Each stator tooth of a 200 V servo motor needs insulation that also carries its coil. There are twelve teeth, 30° apart: 144,000 pieces a year.

Radii are from the motor's axis. The tooth is 14 mm wide and 50 long, give or take half a 0.5 mm sheet. It runs from its shoe at 50.2 to its tip at 67.9. The piece slides on from the tip. The coil has ten 1.4 mm wires side by side at 1.43 pitch, and its ends stand 9.7 mm beyond the iron.

The teeth are joined at their shoes, so all twelve, once wound, slide axially together, front end first, into a yoke. The yoke's inside is at 67, with a notch 14.1 wide and 0.93 deep for the tip. The tooth must find that notch by itself and stop level with the yoke's rear face. A circuit board rests on the rear ends. Stay within 13 mm of the iron's ends. Class F; varnished and baked.

It must insulate, guide and stop, so one seamless bobbin does all three, though the guiding also needs a chamfer on the tooth. PPS with 40% glass stands the heat and the baking, and fills thin walls. The mould parts at the bobbin's mid-plane, and a slide forms the window.

- **Window:** 14.25 x 50.6 mm at the outer end, so that a stack half a sheet too long still fits. It widens by 0.5° a side toward the shoe, which frees the slide.
- **Sleeve:** walls of about 0.9 mm on the flanks and 1.8 at the ends, with 2.2 mm outer corners for the wire to bend round.
- **Cheeks:** 14.3 mm apart, for ten wires at 1.43. They reach 11 mm past the iron, beyond the coil's 9.7, and carry the board. The inner one is 26 mm wide, as neighbours meet at 26.9 there.
- **Lead and stop:** a wedge on the outer cheek narrows from 14 to 9.4 mm and finds the notch, but it can't surely bring a square-edged tooth in after it. The wedge has 0.05 mm of play a side in the notch, and the tooth 0.125 in the window, so the tooth can stand 0.175 off centre where the notch allows 0.05. A square front edge would then catch by up to 0.125 mm, and a tighter window wouldn't cure it, as the wedge's own play already takes up the 0.05. So the tooth's designer is asked for a 0.3 mm chamfer on the front edges of each tooth's tip, made before the bobbins go on. It covers the 0.125 with 0.175 to spare, and stays within the first 0.5 mm sheet. A rib 1.6 mm thick stops on the yoke's rear face.

CAD program (CadQuery, mm):

```python
"""Tooth insulator. A seamless bobbin. The origin is on the motor's axis, X runs to the rear and -Y along the tooth; the mould parts at Z = 0.
A wedge on the outer cheek leads the tooth into the yoke's notch, and a rib stops it on the yoke's rear face."""

import math
import cadquery as cq

lead_in = 0.5
sheet_t = 0.5
sheets = 100
stack_l = sheets * sheet_t  # packs are stacked to height, within half a sheet
tooth_w = 14
shoe_r = 50.2
yoke_r = 67
liner_t, liner_cap, liner_play, stack_play, liner_draft = 1.12, 2.22, 0.25, 0.6, 0.5
cheek_h, cheek_t, cheek_w, outer_cheek_w, cheek_r = 11, 1.1, 26, 30, yoke_r - 0.3
nose_w, nose_h, nose_lead, stop_w, stop_h, stop_t = 9, 1.1, 6, 24, 2, 1.6


def slope(angle, length):
    return length * math.tan(math.radians(angle))


def bobbin_window():
    """The tooth's room in the bobbin; it widens toward the shoe."""
    long = cheek_r + stop_h - shoe_r
    grow = 2 * slope(liner_draft, cheek_r - shoe_r)
    return (
        cq.Workplane("XZ")
        .workplane(offset=shoe_r)
        .rect(stack_l + stack_play + grow, tooth_w + liner_play + grow)
        .extrude(long, taper=liner_draft)
    )


end = stack_l / 2 + cheek_h


def cheek(r, wide):
    return (
        cq.Workplane("XY")
        .moveTo(0, -r - cheek_t / 2)
        .rect(2 * end, cheek_t)
        .extrude(wide / 2, taper=liner_draft)
    )


sleeve_w, sleeve_h = stack_l / 2 + liner_cap, tooth_w / 2 + liner_t
sleeve_top = sleeve_w - slope(liner_draft, sleeve_h)
sleeve = (
    cq.Workplane("XZ")
    .workplane(offset=shoe_r + cheek_t / 2)
    .polyline([(-sleeve_w, 0), (sleeve_w, 0), (sleeve_top, sleeve_h), (-sleeve_top, sleeve_h)])
    .close()
    .extrude(cheek_r - shoe_r - cheek_t)
    .edges("|Y and >Z")
    .fillet(liner_cap)
)

stop = (
    cq.Workplane("XY")
    .moveTo((stack_l - stack_play + stop_t) / 2, -cheek_r - stop_h / 2 + cheek_t / 4)
    .rect(stop_t, stop_h + cheek_t / 2)
    .extrude(stop_w / 2, taper=liner_draft)
)

# the wedge narrows to nose_w at its tip
nose_side = (
    cq.Workplane("XZ")
    .polyline([(-end, nose_w / 2), (2 * nose_lead - end, tooth_w - nose_w / 2), (-end, tooth_w - nose_w / 2)])
    .close()
    .extrude(yoke_r + 5)
)
nose = (
    cq.Workplane("XY")
    .polyline([(x, -cheek_r - h) for x, h in ((lead_in - end, -cheek_t / 2), (lead_in - end, 0.2), (nose_lead - end, nose_h), (-stack_l / 2, nose_h), (-stack_l / 2, -cheek_t / 2))])
    .close()
    .extrude(tooth_w / 2, taper=liner_draft)
    .cut(nose_side)
)

half = (
    cheek(shoe_r, cheek_w)
    .union(sleeve)
    .union(cheek(cheek_r - cheek_t, outer_cheek_w))
    .union(stop)
    .union(nose)
)

result = half.union(half.mirror("XY")).cut(bobbin_window())
```
